The left side of a delivery robot's tower needs a smooth cover that comes off for service. Datum: floor between the wheels, x right, y rear, z up.

The outer skin is at x −210. Below is the sill's rim, top z 246; above, the top cover's edge, z 935 at y 0 and rising 3° rearward. The rear cover starts at y 184.5. In front, sill and top cover reach back to y −182.5 and the sliding upper door to y −184. A fixed bar stands at x −194 to −197, y −186 to −172; the 5.7 mm heads of its two screws, at y −176, z 331 and 885, reach x −198.7.

The steel frame's face is x −168. Door brackets sweep the space out to x −193; the frame is free to lean on only near y/z −165/290, 0/290, 40/605, −165/905 and −40/905. Its rear flange, at y 174, has M4 nuts at x −183, z 330, 600 and 850.

Two sonars look out at y ±50, z 262. Each has two 13.4 mm eyes, 26 mm apart and level, on a case that seats 12 mm behind the skin and is held by one central screw.

A hand may push with 100 N. 3,000 a year.

A large painted cover with sonar seats and screw points, 3,000 times a year: I mould it in ABS with a 3 mm wall.

A push must not reach the door brackets. Five cross-shaped posts stand at the free spots and end 0.3 mm from the frame, so they bear as soon as the wall gives. Five level ribs, 8 mm deep, stiffen the wall between them. They end at x −199, 6 mm outside the brackets' sweep.

At the front edge this is not enough. The edge has 4 mm to the bar, and the bar 1 mm to the brackets. Half-way up, the edge spans 615 mm between its posts: with 60 mm of wall alone (I 520 mm⁴, E 2,200 MPa) it would bend 4 mm under 1 N, and ribs and bar would add only a few newtons, against a push of 100 N. So I stiffen the wall with two upright steel flats, 20 mm wide and 10 mm deep, set in elastic adhesive from z 300 to 895: one at y −168 to −148, the other leaning from the post at 0/290 to the one at −40/905. The ribs stop 2 mm short of them. 100 N bends such a flat 1.4 mm, which with the posts' 0.3 mm makes 1.7 mm; on 1 mm of adhesive it has 3 mm to the brackets' sweep. The two weigh 1.9 kg.

Tongues along the lower and upper edges reach 3.5 mm behind sill and top cover, so only the rear edge needs screws. The three screw lugs have notches open toward the frame. They leave the mould in the same direction as posts and ribs, without slides. For that their broad faces, 31 mm deep, lean 0.5° a side, which thins the tips to 2.5 mm.

The notches give way toward the frame, but up and down a plain 4.5 mm notch would give only 0.25 mm. Over the 270 mm between lugs, 0.15% of spread in shrinkage makes 0.4 mm, and 20 K of warmth another 0.4 mm. So the upper and lower notches are 6 mm wide and give 1 mm, with a 12 mm washer under the screw's head; the middle one is 4.3 mm wide and sets the height within 0.15 mm. From there to the lower and upper edges it is some 350 mm, which makes 0.5 mm for shrinkage and 0.5 mm for warmth. With the 0.15 mm that is 1.15 mm, so the seams to sill and top cover are 1.2 mm wide.

From the lugs to the front edge shrinkage and warmth make the same 1 mm, so the edge stands at y −181, 1.5 mm from sill and top cover. It turns in to x −201, outside the heads of the bar's screws and 4 mm from the bar. An edge that turned in to x −198 would catch on these heads when pushed in: even at y −182 it would pass them with only 0.15 mm, and 0.1% more shrinkage over the 353 mm from the lugs takes up 0.35 mm. Each sonar has two 14 mm holes and a boss between them.

The model is the moulding alone; the flats are cut from steel bar and glued in.

The model, in CadQuery:

```python
"""Left shell."""

import math
import cadquery as cq

SIDES = (-1, 1)
WIDTH, DEPTH, HEIGHT, CORNER = 420, 490, 1000, 65
SIDE, END = WIDTH / 2, DEPTH / 2
WALL, SEAM = 3, 1.2  # the seams to sill and top cover leave room for shrinkage and warmth
DRAFT = 0.6
COVE, ROOT = WALL / 2, WALL / 4  # inside radii where two walls meet, and at the foot of a rib
SONAR_PITCH, SONAR_D, SONAR_DEEP = 26, 14, 12
SONAR_Z = 262
SONAR_SIDE_Y = (-50, 50)
SILL_RIM = 246
EDGE_X = 201  # the front edge turns in to here, outside the heads of the bar's screws
SHELL_FRONT, SHELL_REAR = -181, 184
RIM_FRONT = 945
RIM_TILT = 3
RIM_DROP = 23
PILOT = {2.9: 2.3, 3.5: 2.8}  # thread-forming screws in plastic
LUG_X, LUG_Y, LUG_Z = 183, 174, (330, 600, 850)
LUG_NOTCH, LUG_DRAFT = (6, 4.3, 6), 0.5  # for M4 screws: the middle notch sets the height, the others give way
SHELL_TONGUE = (SHELL_FRONT + 10, SHELL_REAR - 10)
SHELL_RIBS, SHELL_RIB_DEEP = range(330, 851, 130), 8
SHELL_POSTS = [(-165, 290), (0, 290), (40, 605), (-165, 905), (-40, 905)]  # clear of the door brackets' way
FLAT_Y, FLAT_ROOM = -158, 12  # the front steel flat's middle; the ribs stop this far from the middle of each 20 mm flat
FRAME_X = 168

low, inner = SILL_RIM + SEAM, WALL - SIDE
run = SHELL_TONGUE[1] - SHELL_TONGUE[0]


def pin(at, way, d, length, taper):
    """A round pin from a point along a direction; a taper narrows it."""
    end = d / 2 - length * math.tan(math.radians(taper))
    return cq.Solid.makeCone(d / 2, end, length, cq.Vector(at), cq.Vector(way))


def boss(at, way, length, screw):
    """A screw boss that grows from its seat, at, back to the wall."""
    return pin(at, way, 2.1 * screw, length, -1)


def pilot(at, way, length, screw):
    return pin(at, way, PILOT[screw] + 0.1, length, 0.5)


def skin(y, inset=0):
    """The point at y on the tower's rounded rear corner, or that far inside it."""
    r = CORNER - inset
    return CORNER - SIDE - math.sqrt(r**2 - (y - END + CORNER) ** 2), y


def inside():
    """A workplane on the inner face of the wall, drawn in y, z, with its normal into the tower."""
    return cq.Workplane("YZ", origin=(inner, 0, 0))


def fork(plane, root, reach, wide):
    """A lug along u from u = root to reach, with a notch of that width for a screw at u = 0."""
    return (
        plane.moveTo(root, -9)
        .lineTo(reach, -8.5)
        .lineTo(reach, -wide / 2 - 0.125)
        .lineTo(0, -wide / 2)
        .threePointArc((-wide / 2, 0), (0, wide / 2))
        .lineTo(reach, wide / 2 + 0.125)
        .lineTo(reach, 8.5)
        .lineTo(root, 9)
        .close()
    )


def tongue(way):
    """The tongue behind a seam at z = 0; way is the side it stands out to."""
    points = [(-1, SEAM + 3.5), (-3, SEAM + 3.5), (-3, -1.5), (1, -4), (1, 0), (-1, 0)]
    return (
        cq.Workplane("XZ", origin=(0, SHELL_TONGUE[1], 0))
        .polyline([(inner - u, way * v) for u, v in points])
        .close()
        .extrude(run)
        .edges(cq.selectors.NearestToPointSelector((inner + 1, sum(SHELL_TONGUE) / 2, 0)))
        .fillet(ROOT)
    )


# the sloping seam between top cover and shells
tilt = math.radians(RIM_TILT)
RIM = cq.Plane(
    origin=(0, 0, RIM_FRONT + END * math.tan(tilt)),
    xDir=(1, 0, 0),
    normal=(0, -math.sin(tilt), math.cos(tilt)),
)
seam = cq.Plane(origin=RIM.toWorldCoords((0, 0, -RIM_DROP - SEAM)), xDir=RIM.xDir, normal=RIM.zDir)
under_seam = cq.Workplane(seam).rect(2 * WIDTH, 2 * DEPTH).extrude(-HEIGHT)

bend = END - CORNER
shell = (
    cq.Workplane("XY", origin=(0, 0, low))
    .moveTo(-EDGE_X, SHELL_FRONT)
    .lineTo(1.5 - SIDE, SHELL_FRONT + 0.2)
    .lineTo(-SIDE, SHELL_FRONT + 1.7)
    .lineTo(-SIDE, bend)
    .threePointArc(skin((bend + SHELL_REAR) / 2), skin(SHELL_REAR))
    .lineTo(*skin(SHELL_REAR, WALL))
    .threePointArc(skin((bend + SHELL_REAR) / 2, WALL), (inner, bend))
    .lineTo(inner, SHELL_FRONT + WALL + 0.2)
    .lineTo(-EDGE_X, SHELL_FRONT + WALL)
    .close()
    .extrude(HEIGHT - low)
    .edges(cq.selectors.NearestToPointSelector((inner, SHELL_FRONT + WALL + 0.2, (low + HEIGHT) / 2)))
    .fillet(COVE)
    .intersect(under_seam)
)

shell = shell.union(tongue(-1).translate((0, 0, low)))
shell = shell.union(cq.Workplane(obj=tongue(1).val().moved(cq.Location(seam))))
shell = (
    shell.edges()
    .filter(lambda edge: abs(edge.Length() - run) < 0.1 and abs(edge.Center().x - inner) < 0.01)
    .fillet(COVE)
)

for z, wide in zip(LUG_Z, LUG_NOTCH):
    plane = cq.Workplane("XZ", origin=(-LUG_X, LUG_Y - 1, z))
    lug = fork(plane, inner + LUG_X - 1, 7, wide).extrude(-WALL - 2)
    drafted = inside().center(LUG_Y + WALL / 2, z).rect(WALL, 20).extrude(40, taper=LUG_DRAFT)
    shell = shell.union(lug.intersect(drafted))  # gives the broad faces their draft

(y0, z0), (y1, z1) = SHELL_POSTS[1], SHELL_POSTS[4]  # the second flat leans from one to the other
for z in SHELL_RIBS:
    second = y0 + (y1 - y0) * (z - z0) / (z1 - z0)
    for start, end in ((FLAT_Y + FLAT_ROOM, second - FLAT_ROOM), (second + FLAT_ROOM, LUG_Y - 12)):
        rib = inside().center((start + end) / 2, z).rect(end - start, 1.8).extrude(SHELL_RIB_DEEP, taper=1)
        shell = shell.union(rib)

reach = -FRAME_X - 0.3 - inner
middle = inner + reach / 2
post = (
    inside()
    .rect(14, 1.9)
    .extrude(reach, taper=DRAFT)
    .union(inside().rect(1.9, 14).extrude(reach, taper=DRAFT))
    .edges(cq.selectors.BoxSelector((middle - 5, -2, -2), (middle + 5, 2, 2)))
    .fillet(ROOT)
)
for y, z in SHELL_POSTS:
    shell = shell.union(post.translate((0, y, z)))

# the feet of the ribs, posts and lugs that stand free on the wall
floor = max(
    shell.faces("|X").filter(lambda face: abs(face.Center().x - inner) < 0.001).vals(),
    key=lambda face: face.Area(),
)
roots = [edge for wire in floor.innerWires() for edge in wire.Edges()]
shell = shell.newObject(roots).fillet(ROOT)

# the boss and the holes for each sonar pair
out = (-1, 0, 0)
for y in SONAR_SIDE_Y:
    seat = (SONAR_DEEP - SIDE, y, SONAR_Z)
    shell = shell.union(cq.Workplane(obj=boss(seat, out, SONAR_DEEP - 2, 2.9)))
    for s in SIDES:
        at = (SONAR_DEEP - SIDE, y + s * SONAR_PITCH / 2, SONAR_Z)
        shell = shell.cut(cq.Workplane(obj=pin(at, out, SONAR_D + 0.2, 2 * SONAR_DEEP, 0.5)))
    shell = shell.cut(cq.Workplane(obj=pilot(seat, out, SONAR_DEEP - WALL, 2.9)))

result = shell
```
